A sliding carriage is pulled along a beam by a toothed belt. This part ties the belt to the carriage. 20 a year.

Datum: the beam's face, the top edge of the carriage plate, and the carriage's middle.

- The plate is 12 mm thick, from 28 to 40 mm ahead of the beam. Its top edge has M3 threads at ±18 mm, 34 mm ahead of the beam.
- The belt is 15 mm wide and centred 16 mm ahead of the beam. It runs with its smooth back down, 9.65 mm above the plate's edge. Its web is 1.18 mm thick.
- A toothed clamp, 24 × 30 × 5 mm, presses from above with two M3 screws, 23 mm apart across the belt.
- Belt force up to 125 N, reversing.
- Another bracket starts 36 mm to one side. The belt's return run passes 28 mm above the plate's edge.

The belt runs between plate and beam, so the part is a small block that reaches back from the plate's top edge and ends 1 mm before the beam. It is 48 mm long, which leaves 12 mm to the next bracket.

A groove in the top takes the belt's back. It is 15.6 mm wide, for 0.3 mm of play a side, and 1.15 mm deep. The web is 1.18 mm, so the clamp squeezes it slightly before it lands on the block. The groove's floor lies exactly at the belt's own height, so the belt is not bent out of line.

The belt pulls 18 mm off the screw line: 125 N × 18 mm = 2.25 N m. On two screws 36 mm apart that is 63 N each. Each also takes half of the pull itself, another 63 N square to the first, so it bears 88 N, easy for M3. The clamp's screws go into threads through the 10.8 mm block. It is milled from 6061, tumbled and anodised.

The part in FreeCAD (millimetres):

```python
"""Belt bridge. The beam's face is at y = 0, with the front toward -y; the plate's top edge is at z = 26."""

import math
import FreeCAD as App
import Part
from FreeCAD import Vector

Z = Vector(0, 0, 1)


def pair(half, middle=0):
    return (middle - half, middle + half)


CLEARANCE = {3: 3.4, 4: 4.5, 5: 5.5, 6: 6.6, 8: 9}
BELT_PITCH = 3
TEETH = 20
BELT_BACK = 0.8
PITCH_R = BELT_PITCH * TEETH / (2 * math.pi)
WIDE_BELT_W = 15
CLAMP_GRIP = 1.15
CLAMP_FACE = PITCH_R + BELT_BACK - CLAMP_GRIP
DRIVE_Z = 46
WIDE_BELT_Y = -16
PLATE_Y = (-40, -28)
PLATE_Z = (-77, 26)
BRIDGE_W, BRIDGE_SCREWS, BRIDGE_TOP = 48, pair(18), DRIVE_Z - CLAMP_FACE


def block(x, y, z):
    return Part.makeBox(x[1] - x[0], y[1] - y[0], z[1] - z[0], Vector(x[0], y[0], z[0]))


def rounds(points, way, d, length):
    return [Part.makeCylinder(d / 2, length, p, way) for p in points]


def clamp_holes(width):
    return pair(width / 2 + 4)


PLATE_MID = sum(PLATE_Y) / 2

bridge = block(pair(BRIDGE_W / 2), (PLATE_Y[0], -1), (PLATE_Z[1], BRIDGE_TOP))
groove = block(pair(BRIDGE_W / 2), pair(WIDE_BELT_W / 2 + 0.3, WIDE_BELT_Y), (BRIDGE_TOP - CLAMP_GRIP, BRIDGE_TOP))
clamps = [Vector(0, WIDE_BELT_Y + y, BRIDGE_TOP) for y in clamp_holes(WIDE_BELT_W)]
screws = [Vector(x, PLATE_MID, BRIDGE_TOP) for x in BRIDGE_SCREWS]

holes = rounds(clamps, -Z, 3, BRIDGE_TOP - PLATE_Z[1])  # M3
holes += rounds(screws, -Z, CLEARANCE[3], BRIDGE_TOP - PLATE_Z[1])

result = bridge.cut([groove] + holes).removeSplitter()
Part.show(result)
```
